Body of a small prosthetic hand. Axes: x toward the thumb, y toward the back of the hand, z toward the fingertips, from the wrist's axis.

- Wrist: a flat end at z = 14 with a 16 mm bore. Three M2.5 bolts stand 4 mm out of it at radius 11.5, at 45°, 165° and 240°.
- Two servos without lugs, 30 × 10 × 30 mm, output axis 6.5 mm from one end. Thumb: axis upright at x 9.5, y −5, output face down at z 21.5. Fingers: axis along x at y 9.5, z 64, output face at x 22.
- Each servo's lead leaves at the end nearest its axis. The fingers' lead ends in a 3-pin plug, 2.54 × 7.6 × 14 mm, which meets a right-angle header in the palm. The header's wires leave through the wrist's bore, and so does the thumb's lead when the hand wears a glove.
- The thumb swings 90° and also needs a pivot above its servo.
- The fingers swing from 35° back to 72° closed. Their far cheek, with its bush, fills x −18.1 to −13.8 and turns on a 4 mm journal.
- A 50 N knock on the open fingertips, 70 mm from their axis, must not reach the servo in full.
- 100 a year, with no money for tooling.

Pockets open to the front, top and sides, and 100 a year won't pay for a mould with slides. So the frame is powder printed in PA12, in one piece.

The thumb's servo stands in a bay at the front, under a shelf whose slot takes the thumb's upper pivot. The fingers' servo lies in a pocket across the top. Both seats are 0.7 mm larger than the case; clamps, a hook and two set screws take up the rest.

The knock ends on a corbel, 6.5 mm wide, whose land lies 11 to 14 mm behind the finger axis. It takes 50 × 70 / 12.5 = 280 N, or 14 MPa. The corbel stands next to the far pivot, so that pivot takes about six sevenths of the force and the servo's shaft the rest. The journal is held in two ears, 4.8 and 2.4 mm thick, one on each side of the cheek.

Heat-set inserts take the wrist bolts, the pivot screws and the set screws.

The part in CadQuery (millimetres):

```python
"""Palm frame."""

import math
import cadquery as cq

FAR = 60  # a cut that runs out of a hand's piece ends here
LEAD_IN = 0.3
POCKET_PLAY = 0.2  # a side, in printed pockets
RUN_GAP = 0.5  # between printed faces that pass each other
M2 = 2
M2_CLEAR = 2.4
M2_HEAD_ROOM = 4.4
SMALL_INSERT, LARGE_INSERT, SET_INSERT = (3, 3), (3.5, 4), (4, 4)  # heat-set M2, M2.5 and M3: hole, length
STEM_TOP = 14
PILOT_D = 16
PILOT_H = 2
STEM_BOLT_R = 11.5
STEM_BOLTS = (45, 165, 240)
SERVO_L, SERVO_T, SERVO_H, SERVO_NOSE, SERVO_R = 30, 10, 30, 6.5, 1
SERVO_SPARE = 0.7  # each seat is this much larger than the case, and screws take up what is left
LEAD_Z = -26
HUB_R = 5.5
THUMB_X, THUMB_Y, THUMB_FACE = 9.5, -5, 21.5  # the upright axis, and the height of its servo's output face
KNUCKLE_Y, KNUCKLE_Z, KNUCKLE_FACE = 9.5, 64, 22  # the cross axis, and the x of its servo's output face
STOP_X, STOP_R = (-13.5, -7), (11, 14)  # the stop stands beside the forked pivot, which takes six sevenths of its force off the servo's shaft
STOP_Z, STOP_STEP = (50, 59), 1  # its corbel slopes between these heights
PIVOT_D = 4
PIVOT_SEAT = 1.8
DRILL_SLOPE = 0.3
COLLAR_D = 6
PALM_ROWS = [
    (STEM_TOP, -16, 16, -16, 16, (15.5, 15.5, 15.5, 15.5)),
    (22, -18.5, 19.5, -14, 17, (13.5, 13, 13, 16.5)),
    (31, -20.5, 23, -12.8, 18, (11.5, 8, 7.5, 17.5)),
    (40, -21, 24, -12.5, 18.5, (11, 5, 5, 18)),
]
SHELF_Z, SHELF_EDGE, NOSE_R = 62, 1.5, 7.5
CAP_Z, FORK_GAP = THUMB_FACE + SERVO_H + SERVO_SPARE + POCKET_PLAY + SMALL_INSERT[1], 5  # the slot for the thumb's upper eye
EAR_X, WINDOW_TOP = -13.5, 36
OUTER_EAR_X, OUTER_EAR_L, OUTER_EAR_LEAN = (-20.8, -18.4), 12, 45  # the little finger's cheek turns between two ears
SET_SCREWS, SET_SCREW_L, SET_BOSS_D = [(15, 57), (-2, 45)], 5, 8  # x, z: they press the finger servo against the wall in front of it
HOOK_X, HOOK_W, HOOK_TAP, HOOK_SCREW_L = 15.5, 8, 3.5, 5  # the hook that draws the finger servo down at its output end
LEAD_BORE, LEAD_BORE_AT = 8.5, (0, 2)
LEAD_ROOM, LEAD_TUNNEL_Z = ((-5, 5), (0, 14.5), (20, 37)), 32.5  # open toward the thumb servo, which shuts it
LEAD_GROOVE, LEAD_NOTCH = 3.5, 6
TIE_EYE, TIE_SLOT = ((18, 20.5), (-2, 2), (38, 44)), (1.4, 3)  # beside the thumb servo's nose, for a 2.5 mm cable tie
CLAMP_T = 1.5
CLAMP_R = 1.5
CLAMP_Z = (26.5, 35.5)
CLAMP_FOOT, CLAMP_FOOT_Y, CLAMP_DRAW = 7, 3.3, 0.6  # the foot hooks in behind the servo, where a screw draws it back across this gap
CLAMP_TAPS, CLAMP_SCREW_L = (4, 2), 8  # from the web, and to each side of the middle: the lower hole takes the screw
PLUG = (2.54, 7.6, 14)
PIN_W = 0.64
PIN_L = 6
PLUG_AT, PLUG_LEAN = (-18.5, 12.5, 37.5), 12
HEADER_H = 2.5
HEADER_DROP = 3.5
HOLSTER_WALL = 1.2
HOLSTER_H = 6
HOLSTER_THROAT = 7  # room for the header to go in with its wires soldered on
CHEEK_EDGE = 0.8
LITTLE_HUB_R = 6  # round the bush
THUMB_EYE_R = 4.8
SERVO_TAIL = SERVO_NOSE - SERVO_L
FRONT_Y, WALL_Y = THUMB_Y - SERVO_T / 2, THUMB_Y + SERVO_T / 2  # the thumb servo's face, and the wall behind it
SWING_Y = THUMB_Y + HUB_R + RUN_GAP  # the palm's face behind the thumb
POCKET_FLOOR, POCKET_FRONT = KNUCKLE_Z + SERVO_TAIL, KNUCKLE_Y - SERVO_T / 2  # the finger servo bears on these
STAND_OFF = CLAMP_R - SERVO_R  # of a clamp's web, so that its bend clears the servo's sharper corner
CHEEK_RELIEF_R = LITTLE_HUB_R + RUN_GAP
CHEEK_RELIEF_Z = KNUCKLE_Z - CHEEK_RELIEF_R
CLAMP_MID = sum(CLAMP_Z) / 2
THUMB_PIVOT = cq.Workplane("XY", origin=(THUMB_X, THUMB_Y, CAP_Z))  # at the sleeve's foot, looking toward the screw's head
FINGER_PIVOT = cq.Workplane("ZY", origin=(EAR_X + PIVOT_SEAT, KNUCKLE_Y, KNUCKLE_Z))
PIVOT_MOUTHS = [(FINGER_PIVOT, PIVOT_SEAT), (THUMB_PIVOT, SHELF_Z - CAP_Z)]
PLUG_SEAT = cq.Workplane("XY", origin=PLUG_AT).transformed(rotate=(0, PLUG_LEAN, 0))
OUTER_EAR = cq.Workplane(
    cq.Plane(
        (OUTER_EAR_X[1], KNUCKLE_Y, KNUCKLE_Z),
        (0, -math.sin(math.radians(OUTER_EAR_LEAN)), -math.cos(math.radians(OUTER_EAR_LEAN))),
        (1, 0, 0),
    )
)  # its inner face
COLLAR_Z = [FINGER_PIVOT.plane.origin.x - x for x in OUTER_EAR_X[::-1]]  # along the fingers' sleeve
COLLAR_MOUTH = FINGER_PIVOT.workplane(offset=COLLAR_Z[1])
HOOK = cq.Workplane(cq.Plane((HOOK_X, POCKET_FRONT - STAND_OFF, KNUCKLE_Z + SERVO_NOSE), (0, -1, 0), (1, 0, 0)))
HOOK_SPAN = SERVO_L + CLAMP_DRAW
HOOK_SEAT = cq.Workplane("YX", origin=HOOK.plane.toWorldCoords((-HOOK_TAP, HOOK_SPAN + HOOK_SCREW_L, 0)).toTuple())
SET_SEATS = [cq.Workplane("ZX", origin=(x, POCKET_FRONT + SERVO_T + SET_SCREW_L, z)) for x, z in SET_SCREWS]
CLAMP_X = {1: THUMB_X + SERVO_NOSE + STAND_OFF, -1: THUMB_X + SERVO_TAIL - STAND_OFF}
CLAMP_SEATS = [
    cq.Workplane("ZX", origin=(x - side * CLAMP_TAPS[0], CLAMP_FOOT_Y + CLAMP_SCREW_L, CLAMP_MID - CLAMP_TAPS[1]))
    for side, x in CLAMP_X.items()
]
STEM_HOLES = [(STEM_BOLT_R * math.cos(math.radians(a)), STEM_BOLT_R * math.sin(math.radians(a))) for a in STEM_BOLTS]
STEM_SEATS = [cq.Workplane("YX", origin=(x, y, STEM_TOP)) for x, y in STEM_HOLES]


def block(xs, ys, zs, on=cq.Workplane("XY")):
    """A pocket, or a pad, between two x, two y and two z."""
    length, width, height = (abs(b - a) for a, b in (xs, ys, zs))
    return on.workplane(offset=min(zs)).moveTo(min(xs), min(ys)).rect(length, width, centered=False).extrude(height)


def bore(on, d, z0, z1):
    """A round hole, or a boss, along a plane's normal."""
    return on.workplane(offset=min(z0, z1)).circle(d / 2).extrude(abs(z1 - z0))


def sink(on, d, small, slope=0.5):
    """A 90 degree countersink or lead-in under a plane, or with a flatter slope a drill's point."""
    depth = (d - small) * slope
    foot = on.plane.toWorldCoords((0, 0, -depth))
    return cq.Workplane(obj=cq.Solid.makeCone(small / 2, d / 2, depth, foot, on.plane.zDir))


def rounded_outline(on, x0, x1, y0, y1, radii):
    """A rectangle with a radius of its own at each corner."""
    a, b, c, d = radii
    corners = [
        (b, (x1 - b, y0), (x1, y0 + b)),
        (c, (x1, y1 - c), (x1 - c, y1)),
        (d, (x0 + d, y1), (x0, y1 - d)),
        (a, (x0, y0 + a), (x0 + a, y0)),
    ]
    outline = on.moveTo(x0 + a, y0)
    for radius, start, end in corners:
        outline = outline.lineTo(*start)
        if radius:
            outline = outline.tangentArcPoint(end, relative=False)
    return outline.close()


def lever_outline(on, r0, r1, length):
    """Two circles along X and their common tangents."""
    s = (r0 - r1) / length
    c = math.sqrt(1 - s * s)
    return (
        on.moveTo(r0 * s, r0 * c)
        .threePointArc((-r0, 0), (r0 * s, -r0 * c))
        .lineTo(length + r1 * s, -r1 * c)
        .threePointArc((length + r1, 0), (length + r1 * s, r1 * c))
        .close()
    )


def insert_hole(seat, size, screw_room):
    d, length = size
    return bore(seat, d, -length - screw_room, 0).union(sink(seat, d + 2 * LEAD_IN, d - 1))


def outer_ear():
    """The second ear of the fingers' pivot, on an arm that leans down and forward into the palm's side."""
    return (
        lever_outline(OUTER_EAR, HUB_R, THUMB_EYE_R, OUTER_EAR_L)
        .extrude(OUTER_EAR_X[0] - OUTER_EAR_X[1])
        .edges("<X")
        .fillet(CHEEK_EDGE)
        .edges(">X")
        .chamfer(LEAD_IN)
    )


def knuckle_stop():
    """The corbel behind the inner ear, on whose land the opened fingers stop."""
    land, back = (KNUCKLE_Y + r for r in STOP_R)
    root, step = KNUCKLE_Y + HUB_R - STOP_STEP, KNUCKLE_Z - STOP_STEP
    return (
        cq.Workplane("YZ", origin=(STOP_X[0], 0, 0))
        .polyline([(root, STOP_Z[0]), (back, STOP_Z[1]), (back, KNUCKLE_Z), (land, KNUCKLE_Z), (land - STOP_STEP, step), (root, step)])
        .close()
        .extrude(STOP_X[1] - STOP_X[0])
        .edges("not |X")
        .filter(lambda e: e.Center().y > root + 1 and e.Center().z < step - 0.1)
        .fillet(CHEEK_EDGE)
    )


sections = [rounded_outline(cq.Workplane("XY", origin=(0, 0, z)), *row) for z, *row in PALM_ROWS]
servo_top = THUMB_FACE + SERVO_H
pocket_x, lead_x = (KNUCKLE_FACE - SERVO_H - SERVO_SPARE, KNUCKLE_FACE), KNUCKLE_FACE + LEAD_Z
plug_x, plug_y, hook_half = PLUG[0] / 2 + POCKET_PLAY, PLUG[1] / 2 + POCKET_PLAY, HOOK_W / 2 + POCKET_PLAY
pins_y = PLUG[1] / 2 - 2 * POCKET_PLAY

palm = cq.Workplane(obj=cq.Solid.makeLoft([section.val() for section in sections]))
palm = palm.union(sections[-1].extrude(SHELF_Z - PALM_ROWS[-1][0]))
# The shelf ends in a round nose about the thumb axis.
nose = rounded_outline(
    cq.Workplane("XY", origin=(0, 0, THUMB_FACE)), 0, THUMB_X + NOSE_R, THUMB_Y - NOSE_R, FAR, (0, NOSE_R, 0, 0)
).extrude(FAR)
palm = palm.cut(block((THUMB_X, THUMB_X + FAR), (SWING_Y - FAR, SWING_Y), (THUMB_FACE, THUMB_FACE + FAR)).cut(nose))
palm = palm.edges(">Z").filter(lambda e: e.Center().y < SWING_Y - 0.1 or e.Center().x < 0).fillet(SHELF_EDGE)
palm = palm.union(bore(cq.Workplane("XY", origin=(0, 0, STEM_TOP)), PILOT_D - 2 * POCKET_PLAY, -PILOT_H, 0))
palm = palm.edges("<Z").chamfer(LEAD_IN)

# Thumb servo's bay, the window beside it, and the slots for the thumb's two arms, whose walls share a knock at each end of the swing
palm = palm.cut(block((THUMB_X + SERVO_TAIL - SERVO_SPARE, FAR), (-FAR, WALL_Y), (THUMB_FACE, servo_top + SERVO_SPARE)))
palm = palm.cut(block((-FAR, 0), (-FAR, WALL_Y), (THUMB_FACE, WINDOW_TOP)))
for z, height, room in (
    (STEM_TOP - PILOT_H, THUMB_FACE - STEM_TOP + PILOT_H, HUB_R + RUN_GAP),
    (CAP_Z, FORK_GAP, THUMB_EYE_R + RUN_GAP),
):
    slot = rounded_outline(cq.Workplane("XY", origin=(0, 0, z)), THUMB_X - room, FAR, -FAR, SWING_Y, (0, 0, 0, room))
    palm = palm.cut(slot.extrude(height))

# Room for the finger servo's lead and for both cheeks to swing, the pivot's inner ear and the stop, and the servo's pocket
palm = palm.cut(block((lead_x - LEAD_NOTCH / 2, lead_x + LEAD_NOTCH / 2), (KNUCKLE_Y, FAR), (CHEEK_RELIEF_Z, SHELF_Z)))
relief = rounded_outline(
    cq.Workplane("YZ", origin=(pocket_x[1], 0, 0)),
    0, KNUCKLE_Y + CHEEK_RELIEF_R, CHEEK_RELIEF_Z, SHELF_Z + FAR, (0, CHEEK_RELIEF_R, 0, 0),
)
palm = palm.cut(relief.extrude(FAR))  # behind the index cheek the end wall sweeps up as a gusset for the wall that carries the set screws
palm = palm.cut(
    cq.Workplane("YZ", origin=(EAR_X, 0, 0))
    .polyline([(-6, SHELF_Z), (4, CHEEK_RELIEF_Z), (FAR, CHEEK_RELIEF_Z), (FAR, SHELF_Z + 1), (-6, SHELF_Z + 1)])
    .close()
    .extrude(-FAR)
)
palm = palm.union(
    cq.Workplane("YZ", origin=(EAR_X, KNUCKLE_Y, KNUCKLE_Z))
    .moveTo(-THUMB_EYE_R, -THUMB_EYE_R)
    .lineTo(THUMB_EYE_R, -THUMB_EYE_R)
    .lineTo(THUMB_EYE_R, 0)
    .threePointArc((0, THUMB_EYE_R), (-THUMB_EYE_R, 0))
    .close()
    .extrude(pocket_x[0] - EAR_X)
)
palm = palm.union(knuckle_stop())
for seat in SET_SEATS:
    palm = palm.union(bore(seat, SET_BOSS_D, -SET_INSERT[1], 0))
    palm = palm.cut(insert_hole(seat, SET_INSERT, 1))
palm = palm.cut(block(pocket_x, (POCKET_FRONT, POCKET_FRONT + SERVO_T + SERVO_SPARE), (POCKET_FLOOR, KNUCKLE_Z)))

# Each pivot's insert, and the drilled seat that backs its sleeve: in the ear, and in the shelf under the slot
for pivot, mouth in PIVOT_MOUTHS:
    palm = palm.cut(bore(pivot, SMALL_INSERT[0], -SMALL_INSERT[1] - 1, 0))
    palm = palm.cut(bore(pivot, PIVOT_D, 0, mouth))
    palm = palm.cut(sink(pivot.workplane(offset=mouth), PIVOT_D + 2 * LEAD_IN, M2))
    palm = palm.cut(sink(pivot, PIVOT_D, M2, DRILL_SLOPE))

# Slot for the hook's web and foot, and the way up to its screw
palm = palm.cut(
    block(
        (CLAMP_T + POCKET_PLAY, -CLAMP_FOOT - POCKET_PLAY),
        (0, HOOK_SPAN + CLAMP_T + CLAMP_DRAW),
        (-hook_half, hook_half),
        on=HOOK,
    )
)
palm = palm.cut(bore(HOOK_SEAT, M2_CLEAR, -HOOK_SCREW_L, 0))
palm = palm.cut(bore(HOOK_SEAT, M2_HEAD_ROOM, 0, FAR))
palm = palm.cut(
    block(
        (HOOK_X - M2_HEAD_ROOM / 2, HOOK_X + M2_HEAD_ROOM / 2),
        (CLAMP_FOOT_Y, HOOK_SEAT.plane.origin.y),
        (CLAMP_Z[0] - POCKET_PLAY, HOOK_SEAT.plane.origin.z),
    )
)

# Slots for the clamps' webs and feet
for side, x in CLAMP_X.items():
    for x0, y0 in (
        (x - side * (CLAMP_R + STAND_OFF), FRONT_Y),
        (x - side * (CLAMP_FOOT + POCKET_PLAY), CLAMP_FOOT_Y - CLAMP_DRAW),
    ):
        palm = palm.cut(
            block(
                (x0, side * FAR),
                (y0, CLAMP_FOOT_Y + CLAMP_T + CLAMP_DRAW),
                (CLAMP_Z[0] - POCKET_PLAY, CLAMP_Z[1] + POCKET_PLAY),
            )
        )

# Holster for the finger lead's socket, and room for its plug
palm = palm.union(block((-plug_x - HOLSTER_WALL, 9), (-plug_y - 0.9, plug_y + 0.9), (-HOLSTER_H, 0), on=PLUG_SEAT))
palm = palm.cut(block((-plug_x, HOLSTER_THROAT), (-plug_y, plug_y), (-HEADER_H, HOLSTER_H - HEADER_DROP + 1), on=PLUG_SEAT))
palm = palm.cut(block((-PIN_W, HOLSTER_THROAT), (-pins_y, pins_y), (HOLSTER_WALL - HOLSTER_H, -HOLSTER_WALL), on=PLUG_SEAT))
palm = palm.cut(block((-FAR, plug_x + 0.3), (-plug_y - 0.9, FAR), (0, PLUG[2] + PIN_L + 1), on=PLUG_SEAT))
palm = palm.cut(block((0, HOLSTER_THROAT), (0, FAR), (0, HOLSTER_H - HEADER_DROP + 1), on=PLUG_SEAT))

# Outer ear, with the seat for the sleeve's collar
palm = palm.union(outer_ear())
palm = palm.cut(bore(FINGER_PIVOT, COLLAR_D, *COLLAR_Z))
palm = palm.cut(sink(COLLAR_MOUTH, COLLAR_D + 2 * LEAD_IN, PIVOT_D))

# The leads' room and their ways in and out
palm = palm.cut(block(*LEAD_ROOM))
palm = palm.cut(block((PLUG_AT[0], 0), (PLUG_AT[1] - pins_y, PLUG_AT[1] + pins_y), (LEAD_TUNNEL_Z, LEAD_ROOM[2][1])))
palm = palm.cut(bore(cq.Workplane("XY", origin=(*LEAD_BORE_AT, 0)), LEAD_BORE, 0, THUMB_FACE))
palm = palm.cut(block((0, FAR), (WALL_Y, WALL_Y + LEAD_GROOVE), (THUMB_FACE, THUMB_FACE + LEAD_GROOVE)))
palm = palm.union(block(*TIE_EYE))
palm = palm.cut(
    block(TIE_EYE[0], (SWING_Y - TIE_SLOT[0], SWING_Y), [(sum(TIE_EYE[2]) + side * TIE_SLOT[1]) / 2 for side in (-1, 1)])
)

# Seats for the clamps' screws and the stem's inserts
for seat in CLAMP_SEATS:
    palm = palm.cut(bore(seat, M2_CLEAR, -CLAMP_SCREW_L, 0))
    palm = palm.cut(bore(seat, M2_HEAD_ROOM, 0, FAR))
for seat in STEM_SEATS:
    palm = palm.cut(insert_hole(seat, LARGE_INSERT, 1))

result = palm
```
